This is the fixed ring of a robot joint's output bearing, 3,000 a year, carrying 200 N m of tilting moment at up to 47 rpm in grease. Measured back from its front face, crossed rollers of 6 × 5.8 mm run on an 84.8 mm circle at 13 mm, inside an outer ring of 85.6 mm bore, and an 84 mm shaft seal runs at 5.6 mm, pushed on from the front. A toothed ring sits on the front face with a 67 mm h5 spigot 3 mm long, sealed by a 1 mm O-ring round the spigot, and is held on a 77 mm circle by sixteen M4 bolts and, midway between bolts at every 90°, four M3 screws, all reaching up to 6.5 mm in; a flexing 62 mm tube passes through the middle, and its diaphragm lies 19.7 mm back.

Rollers on a hard groove and bolts in the same ring call for 100Cr6 hardened only at the raceway, so the threads stay tough. The ring is forged, turned, drilled and tapped, then ground.

The 90° groove gives both sets of crossed rollers a flank. A 0.8 mm wide relief at its apex lets the grinding wheel run out and holds grease.

Bolts and groove overlap radially, so they are separated along the axis. The threads are 7 mm deep and the drilling 8.5 mm, which leaves about 1.8 mm of steel above the groove's flank.

At 18.7 mm high, the ring stops 1 mm short of the diaphragm. The 67 mm bore is ground to H5 for the spigot and leaves 2.5 mm round the tube. A step of 69.8 mm, 0.75 mm deep, squeezes the O-ring by a quarter. The front edge tapers at 20° over 1 mm, to 83.3 mm. The seal's free lip is smaller still, about 82.5 mm, so it must be greased and slid on over a fitting sleeve, or the edge can cut it.

The part in FreeCAD (millimetres):

```python
"""Inner ring. Its rear face lies at z = 0 and its front face at z = 18.7.

INNER_Z, RACE_Z and DIAPHRAGM_Z are heights above the reducer's rear face, which lies 7.3 behind the ring's.
"""

import math

import FreeCAD as App
import Part
from FreeCAD import Vector

SPLINE_PCD, SPLINE_HOLES = 77, 16
M4 = 4
M4_CORE = 3.3
M3 = 3
M3_CORE = 2.5
DRILL_POINT = 140
EDGE = 0.3  # edge break
LEAD = 0.5  # lead-in
CORD_ROOM = 0.75
RIM_T = 3.3
RIM_PILOT_H = 3
DIAPHRAGM_Z = RIM_T + RIM_PILOT_H
INNER_W = 18.7
INNER_Z = DIAPHRAGM_Z + 1
RACE_Z, ROLLER_PCD = 13, 84.8
ROLLER_D = 6
RACE_DEPTH = ROLLER_D / math.sqrt(2)  # from the roller circle to the apex of either groove
RELIEF_W, RELIEF_DEPTH = 0.8, 4.4  # room for the wheel and for grease at each apex
INNER_D = 84
INNER_BORE = 67  # H5/h5 on the circular spline's spigot, 0 to 0.026 of play
INNER_THREAD, INNER_DRILL = 7, 8.5  # depths of the M4 and M3 holes in the inner ring
CORD_STEP_D = 69.8
SEAL_LEAD, SEAL_LEAD_ANGLE = 1, 20
SPLINE_SCREWS = 4
SPLINE_HOLE_ANGLE = 180 / SPLINE_HOLES  # each screw stands midway between two bolt holes

AXIS = Vector(0, 0, 1)


def section(*corners):
    """A ring's half section from (radius, height) corners; a third number chamfers that corner."""
    points = []
    for i, corner in enumerate(corners):
        point = Vector(corner[0], 0, corner[1])
        if len(corner) == 3:
            for near in (corners[i - 1], corners[(i + 1) % len(corners)]):
                direction = (Vector(near[0], 0, near[1]) - point).normalize()
                points.append(point + direction * corner[2])
        else:
            points.append(point)
    return Part.Face(Part.makePolygon(points + points[:1]))


def raceway(land_d, height):
    """Corners of a 90 degree groove with its relief, rising, in a ring whose land has that diameter."""
    way = math.copysign(1, land_d - ROLLER_PCD)
    mouth = RACE_DEPTH - abs(land_d - ROLLER_PCD) / 2
    flank = [(land_d / 2, mouth), (ROLLER_PCD / 2 + way * (RACE_DEPTH - RELIEF_W / 2), RELIEF_W / 2), (ROLLER_PCD / 2 + way * RELIEF_DEPTH, RELIEF_W / 2)]
    return [(r, height - z) for r, z in flank] + [(r, height + z) for r, z in reversed(flank)]


def point_length(d):
    return d / 2 / math.tan(math.radians(DRILL_POINT / 2))


def blind_hole(d, depth, thread_d, thread_depth):
    """A drilled hole that runs down from z = 0 and ends in the drill's point, with its thread."""
    mouth = [(thread_d / 2, 0), (thread_d / 2, -thread_depth), (d / 2, -thread_depth)]
    half = section((0, 0), *mouth, (d / 2, -depth), (0, -depth - point_length(d)))
    return half.revolve(Vector(0, 0, 0), AXIS, 360)


def polar(shape, radius, count, start_angle=0):
    """Copies of a shape, evenly spaced on a circle in the ring's front face."""
    first = shape.translated(Vector(radius, 0, INNER_W))
    return [first.rotated(Vector(0, 0, 0), AXIS, start_angle + i * 360 / count) for i in range(count)]


land, bore = INNER_D / 2, INNER_BORE / 2
nose = land - SEAL_LEAD * math.tan(math.radians(SEAL_LEAD_ANGLE))
ring = section((bore, 0, LEAD), (land, 0, EDGE), *raceway(INNER_D, RACE_Z - INNER_Z), (land, INNER_W - SEAL_LEAD), (nose, INNER_W),
               (CORD_STEP_D / 2, INNER_W), (CORD_STEP_D / 2, INNER_W - CORD_ROOM), (bore, INNER_W - CORD_ROOM, EDGE)).revolve(Vector(0, 0, 0), AXIS, 360)

holes = polar(blind_hole(M4_CORE, INNER_DRILL, M4, INNER_THREAD), SPLINE_PCD / 2, SPLINE_HOLES, SPLINE_HOLE_ANGLE)  # M4 for the host's bolts
holes += polar(blind_hole(M3_CORE, INNER_DRILL, M3, INNER_THREAD), SPLINE_PCD / 2, SPLINE_SCREWS)

result = ring.cut(holes)
Part.show(result)
```
